Fingers must be kept away from the toothed nose of a pumped lever on a splint's ratchet buckle. The lever turns through 106° on a 3 mm rivet between two steel links; its teeth reach 5.6 mm from the rivet's axis. The links' outer faces are 22.9 mm apart. Each link is 1.2 mm thick, reaches 3.2 mm above and below the axis and ends 7.2 mm ahead of it. The guard hangs on the same rivet and rises with the links. A toothed strap runs 4.5 mm below the axis; its end is 20 mm wide over a rivet and rises to 3.2 mm below the axis. Neither may be touched, even when a thumb presses on the guard. Ahead of the axis, the buckle's sides lie at least 7.5 mm below it. Yearly need: 2,000.

One rivet alone would let the guard tip onto the strap, so it needs a second hold on the links. A shelf inside each cheek runs under the link, ahead of and behind the rivet. Whichever way a thumb tips the guard, one end of the shelf meets the link's lower edge. The shelves taper from 1.5 mm thick at the front to 1.3 mm at the rear, so that the mould's slide can draw, and stand 21 mm apart, which lets the strap's 20 mm end pass.

The guard is two 2.4 mm cheeks joined by a bar across the front. The cheeks are 23.3 mm apart, 0.2 mm clear of each link. The bar starts 7.3 mm ahead of the axis, just past the links' ends and 1.7 mm outside the sweep of the teeth. Its underside is 1.4 mm below the axis, which keeps it clear of the strap and its end. Top and rear stay open for the lever.

It is moulded in acetal, which slides on steel without grease. The mould's halves form the cheeks and rivet holes, and one slide forms the gap. Outer edges are rounded by 0.5 mm for the thumb.

CAD program (FreeCAD, mm):

```python
"""Buckle hood. A guard round the lever's toothed nose; its shelves bear under the links, so that a thumb can't tip it onto the strap."""

import math
import FreeCAD as App
import Part
from FreeCAD import Vector

DRAFT, LEAD_IN = 1, 0.3
RIVET_HOLE = 3.2
STEEL = 1.2
CHANNEL_IN = 8.8
CHANNEL_OUT = CHANNEL_IN + STEEL
LINK_R = 3.2
LINK_NOSE = 7.2
LINK_IN = CHANNEL_OUT + 0.25
LINK_OUT = LINK_IN + STEEL
HOOD_IN, HOOD_THICK, HOOD_BAR, HOOD_EDGE = LINK_OUT + 0.2, 2.4, 1.4, 0.5
HOOD_OUT = HOOD_IN + HOOD_THICK
HOOD_SIDE = [(2, 0.4, 3), (-8.7, 1.2, 1.6), (-9.3, -6.3, 1), (-3, -6.5, 0.8), (2.5, -2.5, 2.5)]
HOOD_SHELF, SHELF_IN = 1.6, LINK_IN + 0.2


def polar(radius, degrees, centre=(0, 0)):
    return centre[0] + radius * math.cos(math.radians(degrees)), centre[1] + radius * math.sin(math.radians(degrees))


def belt(wheels):
    """The straight runs of a line laid round the wheels: start, end and heading of each."""
    runs = []
    for (x0, y0, r0), (x1, y1, r1) in zip(wheels, [*wheels[1:], wheels[0]]):
        heading = math.degrees(math.atan2(y1 - y0, x1 - x0) - math.asin((r1 - r0) / math.hypot(x1 - x0, y1 - y0)))
        runs.append((polar(r0, heading - 90, (x0, y0)), polar(r1, heading - 90, (x1, y1)), heading))
    return runs


def outline(wheels, inset=0, y=0):
    """The closed line round the wheels, parallel to the XZ plane at y."""
    wheels = [(cx, cz, r - inset) for cx, cz, r in wheels]
    runs = belt(wheels)
    edges = []
    for k, (start, end, heading) in enumerate(runs):
        cx, cz, r = wheels[k]
        before = runs[k - 1]
        middle = polar(r, before[2] - 90 + (heading - before[2]) % 360 / 2, (cx, cz))
        a, b, c, d = [Vector(px, y, pz) for px, pz in (before[1], middle, start, end)]
        edges.append(Part.Arc(a, b, c).toShape())
        edges.append(Part.LineSegment(c, d).toShape())
    return Part.Wire(edges)


def drafted(wheels, half, angle=DRAFT):
    """A profile in the XZ plane, drawn out to both sides with draft."""
    inset = half * math.tan(math.radians(angle))
    side = Part.makeLoft([outline(wheels), outline(wheels, inset, half)], True, True)
    return side.fuse(side.mirror(Vector(0, 0, 0), Vector(0, 1, 0)))


def bore(d, near, far):
    """A hole along y, with a lead-in at each end."""
    points = [(0, near), (d / 2 + LEAD_IN, near), (d / 2, near + LEAD_IN), (d / 2, far - LEAD_IN), (d / 2 + LEAD_IN, far), (0, far), (0, near)]
    profile = Part.Face(Part.makePolygon([Vector(x, y, 0) for x, y in points]))
    return profile.revolve(Vector(0, 0, 0), Vector(0, 1, 0), 360)


def shelf_section(x, inset):
    y0, y1 = SHELF_IN + inset, HOOD_OUT - inset
    z0, z1 = -LINK_R - HOOD_SHELF + inset, -LINK_R - inset
    return Part.makePolygon([Vector(x, y0, z0), Vector(x, y1, z0), Vector(x, y1, z1), Vector(x, y0, z1), Vector(x, y0, z0)])


def hood_gap():
    """The room for links and lever between the hood's cheeks, open to the rear and under the bar."""
    slope = math.tan(math.radians(DRAFT / 2))
    x0, x1 = -LINK_NOSE - 0.1, -LINK_NOSE - 0.1 + 30
    wide = HOOD_IN + 30 * slope
    plan = Part.makePolygon([Vector(x0, -HOOD_IN, -15), Vector(x1, -wide, -15), Vector(x1, wide, -15), Vector(x0, HOOD_IN, -15), Vector(x0, -HOOD_IN, -15)])
    gap = Part.Face(plan).extrude(Vector(0, 0, 30))
    gap = gap.fuse(Part.makeBox(30, 2 * HOOD_IN, 12, Vector(-15, -HOOD_IN, -HOOD_BAR - 12))).removeSplitter()
    # A shelf on each cheek runs under the link
    shelf = Part.makeLoft([shelf_section(-15, 0), shelf_section(25, 40 * slope)], True, True)
    return gap.cut(shelf).cut(shelf.mirror(Vector(0, 0, 0), Vector(0, 1, 0)))


hood = drafted(HOOD_SIDE, HOOD_OUT)
hood = hood.makeFillet(HOOD_EDGE, [e for e in hood.Edges if abs(e.CenterOfMass.y) > HOOD_OUT - 0.01])
hood = hood.cut(bore(RIVET_HOLE, -HOOD_OUT, HOOD_OUT))
hood = hood.cut(hood_gap())

result = hood
Part.show(result)
```
